This plate lies behind the lower back of a patient who hangs in a walking trainer. Datum: the middle of the pelvic beam's front face, x across, y up.

- Beam: a channel from y = −26 to +26 is open toward the plate, and two arms slide in it. M4 threads are at x = ±80, y = −33, 46 and 76.
- Each arm has a sprung 5 mm pin at y = −18 that reaches 3.5 mm past the beam's face. It must hold the arm at x = 46 and at three steps of 12 mm either way, mirrored for the other arm. Clamps take the load afterwards.
- A 50 mm strap on each side, centred at y = 62 and x about 128, pulls up to 250 N, also forward. Its sewn loop is 7.2 mm wide inside.
- Soft pads, which reach from y = 154 down to −221, are held on by hook tape.
- 100 a year.

One flat plate can cover the middle of the channel, index the arms, anchor the straps and back the pads, so I make it a single laser-cut piece of 6061-T6, anodised, with its edges broken.

The pins reach 3.5 mm, so 4 mm of thickness keeps their tips below the patient's side. Each arm has a row of seven 5.5 mm holes. The six M4 screws are countersunk, so that nothing stands out toward the pads.

Each strap gets an ear with a 5 × 55 mm slot, which leaves a bar 6 × 4 mm that just fits the loop. Pulled forward, the bar sees 250 × 55 / 12 = 1,150 N·mm on 16 mm³, or 72 MPa, well below the alloy's yield of about 240.

Below the channel the plate narrows to a tongue 120 mm wide that runs down to y = −190 and backs the lower pad. All outer corners are rounded.

The model, in FreeCAD:

```python
"""Lumbar plate. Closes the beam's channel, with a row of width-setting holes for each arm and a slotted ear for each lumbar strap."""

import math
import FreeCAD as App
import Part
from FreeCAD import Vector

WIDTH_STEP, WIDTH_STEPS = 12, 3
PELVIS_Z = 754
LUMBAR_T = 4
INDEX_X = 46
INDEX_DROP = 18
INDEX_PIN = 5
LUMBAR_SCREWS = [(x, PELVIS_Z + z) for x in (-80, 80) for z in (-33, 46, 76)]
LUMBAR_EAR_X = 131
LUMBAR_EAR_Z = 816
LUMBAR_BAR = 6
METRIC = {3: (0.5, 3.4, 5.5, 2.5), 4: (0.7, 4.5, 7, 3), 5: (0.8, 5.5, 8.5, 4), 6: (1, 6.6, 10, 5), 8: (1.25, 9, 13, 6), 10: (1.5, 11, 16, 8)}
Z = Vector(0, 0, 1)


def on_top(points, z):
    return [Vector(x, y, z) for x, y in points]


def drill(spots, d, depth):
    return [Part.makeCylinder(d / 2, depth, p - Z * depth) for p in spots]


def clear(spots, m, depth):
    """A clearance hole."""
    return drill(spots, METRIC[m][1], depth)


def countersink(spots, m, depth):
    """A hole for an ISO 10642 screw."""
    height = 0.62 * m
    heads = [Part.makeCone(0.5 * m, 1.12 * m, height, p - Z * height) for p in spots]
    return [head.fuse(hole) for head, hole in zip(heads, clear(spots, m, depth))]


def shape(*corners):
    """A closed outline; each corner is rounded to the radius in its third number."""
    points = [Vector(x, y, 0) for x, y, r in corners]
    arcs = []
    for i, (x, y, r) in enumerate(corners):
        p = points[i]
        u = (points[i - 1] - p).normalize()
        v = (points[(i + 1) % len(points)] - p).normalize()
        half = u.getAngle(v) / 2
        reach = r / math.tan(half)
        middle = p + (u + v).normalize() * (r / math.sin(half) - r)
        arcs.append((p + u * reach, middle, p + v * reach))
    edges = []
    for i, (start, middle, end) in enumerate(arcs):
        edges.append(Part.LineSegment(arcs[i - 1][2], start).toShape())
        edges.append(Part.Arc(start, middle, end).toShape())
    return Part.Face(Part.Wire(edges))


def both_sides(*corners):
    """An outline that is symmetric about Y, from the corners of its +x half."""
    return shape(*corners, *[(-x, y, r) for x, y, r in corners[::-1]])


def slot(a, b, width):
    """A slot with its end centres at a and b."""
    a, b = Vector(*a), Vector(*b)
    along = (b - a).normalize() * (width / 2)
    across = Z.cross(along)
    return Part.Face(Part.Wire([
        Part.LineSegment(a - across, b - across).toShape(),
        Part.Arc(b - across, b + along, b + across).toShape(),
        Part.LineSegment(b + across, a + across).toShape(),
        Part.Arc(a + across, a - along, a - across).toShape(),
    ]))


ear = LUMBAR_EAR_Z - PELVIS_Z
plate = both_sides((60, -190, 25), (60, -42, 8), (89, -42, 6), (89, ear - 33, 4), (LUMBAR_EAR_X, ear - 33, 8), (LUMBAR_EAR_X, ear + 33, 8), (100, ear + 33, 6), (100, 135, 30)).extrude(Z * LUMBAR_T)
cuts = []
for side in (-1, 1):
    x = side * (LUMBAR_EAR_X - LUMBAR_BAR - 2.5)
    cuts.append(slot((x, ear - 25, 0), (x, ear + 25, 0), 5).extrude(Z * LUMBAR_T))
    cuts += drill(on_top([(side * (INDEX_X + WIDTH_STEP * k), -INDEX_DROP) for k in range(-WIDTH_STEPS, WIDTH_STEPS + 1)], LUMBAR_T), INDEX_PIN + 0.5, LUMBAR_T)
cuts += countersink(on_top([(x, z - PELVIS_Z) for x, z in LUMBAR_SCREWS], LUMBAR_T), 4, LUMBAR_T)

result = plate.cut(cuts).removeSplitter()
Part.show(result)
```
